- The key that a finger presses to switch a portable camera on and off.
- It works through a 5.3 mm round hole in a plastic panel 1.5 mm thick. Datum: the panel's inner face, on the hole's axis.
- Behind it, on the same axis, is a switch plunger of 1.6 mm diameter. Its tip rests 1.5 mm behind the datum, moves 0.25 mm and needs 2.6 N.
- A soft foam washer, 7 mm outside and 2.2 mm inside, sits round the plunger and pushes the key outward.
- The key must not fall out, must not rest on the plunger when released, and must still be felt above the panel when fully pressed.
- 20,000 a year; -10 to 40 °C, skin and sweat.

A stepped round key does all of this with no separate retainer. It is moulded in PC.

The stem is 5 mm in diameter, so it has 0.15 mm of play all round in the hole. Behind the panel it widens to a 7 mm flange. That overlaps the hole's edge by 0.85 mm, stops the key from coming out, and gives the foam washer a full face to push on.

The flange is 1.2 mm thick. With the plunger's tip at 1.5 mm, 0.3 mm of free travel remains, so the released key never rests on the switch. The whole stroke is 0.3 + 0.25 = 0.55 mm. The key stands 0.9 mm proud at rest and so 0.35 mm when fully pressed. A 0.3 mm bevel takes the sharpness off its front edge. The gate sits on the hidden flange.

The model, in CadQuery:

```python
"""Power button. ."""

import cadquery as cq

PANEL_T = 1.5
BUTTON_D = 5
BUTTON_FLANGE = 1.2
BUTTON_PROUD = 0.9

stem, top = BUTTON_D / 2, PANEL_T + BUTTON_PROUD

result = (
    cq.Workplane("XY", origin=(0, 0, -BUTTON_FLANGE))
    .circle(stem + 1)
    .extrude(BUTTON_FLANGE)
    .faces(">Z")
    .workplane()
    .circle(stem)
    .extrude(top)
    .faces(">Z")
    .edges()
    .chamfer(0.3)
)
```
